Needed 800 times a year, two to a robot, this wheel takes its drive from a servo's disc horn and drives two rubber track rings. The horn is 48 mm in diameter and 2 mm thick, with two 2.4 mm holes on a 36.8 mm circle and a centre screw that must stay reachable from outside; taking its outer face as datum, the rings (3 mm cord, centreline 60 mm in diameter) run 1.2 mm behind it and 5.3 mm in front, and bolt heads on the chassis end 7.9 mm behind it. The servo stalls at 0.32 N m, the rings pull sideways on the shaft with 11 N, and a knock of 20 N may strike whatever stands out.

The centre screw must be reached from outside, so the wheel is an open drum, 60 mm in diameter and 16.4 mm wide. The horn enters a 48.4 mm bore from behind.

The horn's two holes lie inside the drum's opening, so something must stand there to take screws. Two pegs do, each tied to the drum by a rib 6 mm wide and 3.6 mm high. At stall each peg carries 320 / 36.8 = 8.7 N. The pegs taper from 8.4 to 6.6 mm and end in 9 mm balls. A 20 N knock on a ball gives about 5 MPa across the peg's layers. If the rib took it without the screw's help, it would see 20 × 13.8 / 13 = 21 MPa, along its layers.

The ring grooves are 1.5 mm deep with round bottoms. Their 45° flanks print unsupported in PLA with the axis upright. The pegs and ribs do not: with the drum's inner face on the bed they start 7 mm up, over the open bore, and need support beneath them.

The model, in CadQuery:

```python
"""Wheel. An open drum with a conical bore; the disc horn enters from the inner side and is screwed to the roots of the two pegs.

z = 0 is the drum's inner face, 7 mm behind the horn's outer face, and z points outward; RING_X, WHEEL_X and HORN_X count from the robot's middle.
"""

import math
import cadquery as cq

TAP_PILOT = 1.8
LEAD_IN = 0.4
CORD = 3.0
RING_X = (46.3, 52.8)
GROOVE_R = 1.6
WHEEL_D, WHEEL_W, WHEEL_X, WHEEL_BORE = 60.0, 16.4, 40.5, 53.5
PEG_R, PEG_D, PEG_NECK, PEG_RIB, PEG_RIB_H, BALL_D, BALL_Z = 18.4, 8.4, 6.6, 6.0, 3.6, 9.0, 22.6
LIP_D = 47.0
HORN_D = 48.0
HORN_X = 47.5  # the horn's outer face
SIDES = (-1, 1)


def ring_groove(rim_r, z):
    """A ring groove: a round bottom, and 45 degree flanks that print unsupported."""
    middle = rim_r - CORD / 2 + GROOVE_R
    apex = middle - GROOVE_R * math.sqrt(2)
    flank = GROOVE_R / math.sqrt(2)
    return (
        cq.Workplane("XZ")
        .moveTo(middle - flank, z - flank)
        .threePointArc((middle - GROOVE_R, z), (middle - flank, z + flank))
        .lineTo(apex + 3, z + 3)
        .lineTo(apex + 3, z - 3)
        .close()
        .revolve(360, (0, 0, 0), (0, 1, 0))
    )


seat, pilot_r, rim_r = HORN_X - WHEEL_X, HORN_D / 2 + 0.2, WHEEL_D / 2
lip_z = seat + pilot_r - LIP_D / 2
section = [(pilot_r + LEAD_IN, 0), (rim_r - 0.8, 0), (rim_r, 0.8), (rim_r, WHEEL_W), (WHEEL_BORE / 2, WHEEL_W),
           (LIP_D / 2, lip_z + 0.4), (LIP_D / 2, lip_z), (pilot_r, seat), (pilot_r, LEAD_IN)]
wheel = cq.Workplane("XZ").polyline(section).close().revolve(360, (0, 0, 0), (0, 1, 0))
wheel = wheel.faces(">Z").edges(cq.selectors.RadiusNthSelector(0)).fillet(0.8)
wheel = wheel.faces(">Z").edges(cq.selectors.RadiusNthSelector(-1)).fillet(1.5)

for ring_x in RING_X:
    wheel = wheel.cut(ring_groove(rim_r, ring_x - WHEEL_X))

rib_end = WHEEL_BORE / 2 + 0.5
for side in SIDES:
    x = side * PEG_R
    peg = cq.Workplane(obj=cq.Solid.makeCone(PEG_D / 2, PEG_NECK / 2, BALL_Z - seat - 2, cq.Vector(x, 0, seat)))
    ball = cq.Workplane("XY", origin=(x, 0, BALL_Z)).sphere(BALL_D / 2)
    rib = cq.Workplane("XY", origin=(side * (PEG_R + rib_end) / 2, 0, seat)).box(
        rib_end - PEG_R, PEG_RIB, PEG_RIB_H, centered=(True, True, False)
    )
    pilot = cq.Workplane("XY", origin=(x, 0, seat)).circle(TAP_PILOT / 2).extrude(9)
    wheel = wheel.union(peg).union(ball).union(rib).cut(pilot)

result = wheel
```
